A button box of about 20 kg hangs beside a conveyor leg, and one bracket must carry it. Quantity: 15 a year.

Use the box's lower front edge as datum, y backward and z up. On its side the box has four M6 threads, at y = 70 and 180 and z = 90 and 360, in pads that all lie in one upright plane. The leg is a 60 x 60 tube with 6 mm corner radii. Its face lies parallel to that plane, 6 mm away from it, and covers y = -69 to -9 at every height.

The box's middle is 208 mm from the pads' plane, and its farthest button 343 mm. Operators push the buttons with up to 300 N toward the back. The box must come off without cutting anything, and the side of the box ends at y = 228.

The 6 mm between pads and leg is exactly one plate, so the bracket is flat: welded to the leg on one face, with the box screwed to the other. No fold is needed.

A hard push is the worst load. 300 N on the farthest button, 346 mm from the middle of the plate's thickness, bends it with 104 Nm. Over its height of 330 mm and 6 mm thickness the section modulus is 1,980 mm³, which makes 52 MPa. The box's weight twists it with 41 Nm, adding about 10 MPa of shear. S235 is enough.

The plate runs from y = -54 to 208, lapping the leg by 45 mm and ending 20 mm short of the box's back. It covers z = 60 to 390, which leaves 30 mm beyond the screws. Four 7 mm holes take the M6 screws with some play.

It is laser-cut with 8 mm corners. The exposed edges are broken by hand, since people work beside it.

The part in build123d (millimetres):

```python
"""Box bracket, drawn lying flat: x here is the brief's y, y is its z, and z = 0 is the middle of the plate's thickness."""

from functools import cache
from build123d import *

EDGE_BREAK = 0.3  # on the open cut edges of plates and tubes that are too long for the tumbler
TIE = (60, 60, 3)
CHANNEL_Y = 1040
BELT_LEG_Y = CHANNEL_Y + TIE[0] / 2
BOX = (400, 228, 450)
BOX_AT = (-1174, -1031, 735)
BRACKET_PLATE_T = 6
BOX_PADS = (70, 180)
BOX_BOLTS = (90, 360)


def outline(corners, plane=Plane.XY):
    """A sketch through corners (x, y), or (x, y, radius) where one is rounded."""
    with BuildSketch(plane) as sketch:
        Polygon(*[corner[:2] for corner in corners], align=None)
        for x, y, radius in (corner for corner in corners if len(corner) == 3):
            fillet(sketch.vertices().sort_by_distance((x, y, 0))[0], radius)
    return sketch.sketch


def rounds(circles, plane=Plane.XY):
    """A sketch of circles (x, y, diameter)."""
    with BuildSketch(plane) as sketch:
        for x, y, diameter in circles:
            with Locations((x, y)):
                Circle(diameter / 2)
    return sketch.sketch


def plate(corners, thickness, holes=(), windows=()):
    """A flat piece about z = 0, with holes (x, y, diameter) and windows given by their corners."""
    with BuildPart() as flat:
        extrude(outline(corners), thickness / 2, both=True)
        for window in windows:
            extrude(outline(window), thickness, both=True, mode=Mode.SUBTRACT)
        if holes:
            extrude(rounds(holes), thickness, both=True, mode=Mode.SUBTRACT)
    return flat.part


def dressed(sheet, thickness, edge):
    """A laser-cut piece with its cut edges broken on both faces, but for its round holes; with no edge, the piece as cut."""
    is_through = lambda line: line.geom_type == GeomType.LINE and abs(line.length - thickness) < 1e-4
    with BuildPart() as piece:
        add(sheet)
        if edge:
            cuts = [face for face in piece.faces() if any(map(is_through, face.edges()))]
            chamfer([line for face in cuts for line in face.edges() if not (is_through(line) or line.is_closed)], edge)
    return piece.part


@cache
def make_box_bracket(edge=EDGE_BREAK):
    front = -BELT_LEG_Y - 15 - BOX_AT[1]
    return dressed(plate([(front, 60, 8), (BOX[1] - 20, 60, 8), (BOX[1] - 20, 390, 8), (front, 390, 8)], BRACKET_PLATE_T, [(y, z, 7) for y in BOX_PADS for z in BOX_BOLTS]), BRACKET_PLATE_T, edge)


result = make_box_bracket()
```
